- Weather shell round a drone's hub, open at the top; carries only small fittings.
- Datum: hub centre, level with the arms. Six 40 mm tubes leave at 30° and every 60° on, and are pushed in after the shell is on.
- Lid, on a gasket from 34 mm up: 173 mm to the flats, 187 mm to the arm faces, which are 94 mm wide.
- Plate inside: underside 28 mm down, 164 mm to its flats; M3 threads 158 mm out, 18 mm either side of each flat's middle.
- The shell passes up over parts under that plate: bars to 151 mm at 0 and 180°, screw heads to 175.8 mm along the arms. Four 8 mm rods at x ±110, y ±120. Two aluminium brackets bolt up under the shell's floor, on the M3 threads at 120 and 240°: one for a 180 g coolant bottle, one for a 70 g receiver on its mast.
- Wall fittings: 6.35 mm antenna studs at 60 and 300°, ±11 mm; camera at 180°, M3 at ±16 mm, 12 mm up; 6 mm switch at 0°; one lead at 240°.
- 100 a year, outdoors.

With no load but small fittings and the squeeze of two light brackets, and 100 shells a year, vacuum-formed ABS over one raised tool is enough. An injection mould for a piece 374 mm across would not pay.

Forming asks for draft and soft corners. The walls lean 3° inward toward the floor, and the floor's edge has a 5 mm radius. The wall is 2.1 mm nominal.

The floor is a ledge round a large routed opening, 152 mm to its flats and 177 mm along the arms. This clears the bars and screw heads, so that the shell can go on from below after they are fitted. The bars have 1 mm and the screw heads 1.2 mm. At 176 mm the heads would have only 0.2 mm. The shell's play on its own M3 screws would take that up, before any error in routing, and the ledge could land on the heads. The plate reaches 178 mm there and still covers the edge. Twelve screws hold the ledge to the plate, four of them through the brackets as well, and the rods pass through 8.5 mm holes without touching it. The brackets' screws pull on the plate, but the ledge is squeezed between. The bottle hangs 78 mm outboard of its two screws, and the bracket's heel bears on the ledge 6 mm inboard of them: 1.77 N x 78 / 6 = 23 N at rest, spread over 36 mm of edge, which is little for ABS.

The arm holes are 42 mm, 1 mm clear all round, so a tube never leans on the plastic. All small holes are drilled in a jig after forming. The shell is painted.

The part in CadQuery (millimetres):

```python
"""Hub shell."""

import math
import cadquery as cq

ARMS = [30 + 60 * k for k in range(6)]
FLATS = [60 * k for k in range(6)]
CLEAR = {3: 3.4, 4: 4.5, 5: 5.5, 6: 6.6}


def polar(r, angle):
    return (r * math.cos(math.radians(angle)), r * math.sin(math.radians(angle)))


def turned(point, angle):
    c, s = polar(1, angle)
    return (point[0] * c - point[1] * s, point[0] * s + point[1] * c, *point[2:])


def corners(x, y):
    return [(i * x, j * y) for i in (-1, 1) for j in (-1, 1)]


HUB_FLAT, SOCKET_R, SOCKET_HALF = 173, 187, 47
PLATE_Z = 25
LOWER_T = 3.04
HUB_FLOOR = -PLATE_Z - LOWER_T
SHELL_TOP, SHELL_WALL, SHELL_DRAFT, SHELL_ARM_HOLE = 34, 2.1, 3, 42
SHELL_BOTTOM = HUB_FLOOR - SHELL_WALL
SHELL_OPENING = (152, 177, 36)  # centre to a flat, centre to a socket's face, half a socket
TAB_R, TAB_HALF = 158, 18
TAB_SCREWS = [turned((TAB_R, t), a) for a in FLATS for t in (-TAB_HALF, TAB_HALF)]
STAYS = corners(110, 120)
STAY_D = 8
ANTENNAS = [(a, t, 0) for a in (60, 300) for t in (-11, 11)]
CAMERA_Z = 12
CAMERA_SCREW = 16
SWITCH_AT = (0, 0, 0)
MAST_SIDE = 240
MAST_LEAD = (MAST_SIDE, -12, -16)


def on_wall(angle, t, z):
    """A place on the drafted wall of the hub shell, z outward and y up."""
    r = HUB_FLAT - (SHELL_TOP - z) * math.tan(math.radians(SHELL_DRAFT))
    out, down = polar(1, SHELL_DRAFT)
    return cq.Plane(
        origin=turned((r, t, z), angle),
        xDir=turned((0, 1, 0), angle),
        normal=turned((out, 0, -down), angle),
    )


def star(flat, face, half, outer_r, inner_r):
    """A hexagon with a socket at each corner."""
    root = (flat - half / 2) / math.cos(math.radians(30))
    points = [turned(p, a) for a in ARMS for p in ((root, -half), (face, -half), (face, half), (root, half))]
    outline = cq.Face.makeFromWires(cq.Wire.makePolygon([cq.Vector(*p) for p in points], close=True))
    outline = outline.fillet2D(outer_r, [v for v in outline.Vertices() if v.Center().Length > face])
    outline = outline.fillet2D(
        inner_r, [v for v in outline.Vertices() if abs(v.Center().Length - math.hypot(root, half)) < 0.01]
    )
    return cq.Sketch().face(outline.outerWire())


def hub_outline(inset):
    return star(HUB_FLAT - inset, SOCKET_R - inset, SOCKET_HALF - inset, max(10 - inset, 3), 2.5 + inset)


def shell_form(wall, top=SHELL_TOP):
    slope = math.tan(math.radians(SHELL_DRAFT))
    inset = wall - (top - SHELL_TOP) * slope
    height = top - SHELL_BOTTOM - wall
    return (
        cq.Workplane(origin=(0, 0, top))
        .placeSketch(
            hub_outline(inset),
            hub_outline(inset + height * slope).moved(cq.Location(cq.Vector(0, 0, -height))),
        )
        .loft()
        .faces("<Z")
        .edges()
        .fillet(5 - wall)
    )


SHELL_WALL_HOLES = [
    *[(on_wall(*p), 6.5) for p in ANTENNAS],
    *[(on_wall(180, t, CAMERA_Z), d) for t, d in ((-CAMERA_SCREW, CLEAR[3]), (0, 6.5), (CAMERA_SCREW, CLEAR[3]))],
    (on_wall(*SWITCH_AT), 6.2),
    (on_wall(*MAST_LEAD), 6.5),
]
SHELL_FLOOR_HOLES = [(TAB_SCREWS, CLEAR[3]), (STAYS, STAY_D + 0.5)]  # the stays pass through, and bear on the lower plate

shell = shell_form(0).cut(shell_form(SHELL_WALL, SHELL_TOP + 5))
shell = shell.cut(
    cq.Workplane(origin=(0, 0, SHELL_BOTTOM - 1)).placeSketch(star(*SHELL_OPENING, 6.5, 4)).extrude(SHELL_WALL + 2)
)
for a in ARMS:
    socket = cq.Plane(origin=(*polar(SOCKET_R + 2, a), 0), xDir=(0, 0, 1), normal=(*polar(1, a), 0))
    shell = shell.cut(cq.Workplane(socket).circle(SHELL_ARM_HOLE / 2).extrude(-12))
for points, d in SHELL_FLOOR_HOLES:
    shell = shell.cut(cq.Workplane(origin=(0, 0, HUB_FLOOR + 1)).pushPoints(points).circle(d / 2).extrude(-5))
for place, d in SHELL_WALL_HOLES:
    shell = shell.cut(cq.Workplane(place).workplane(offset=1).circle(d / 2).extrude(-5))

result = shell
```
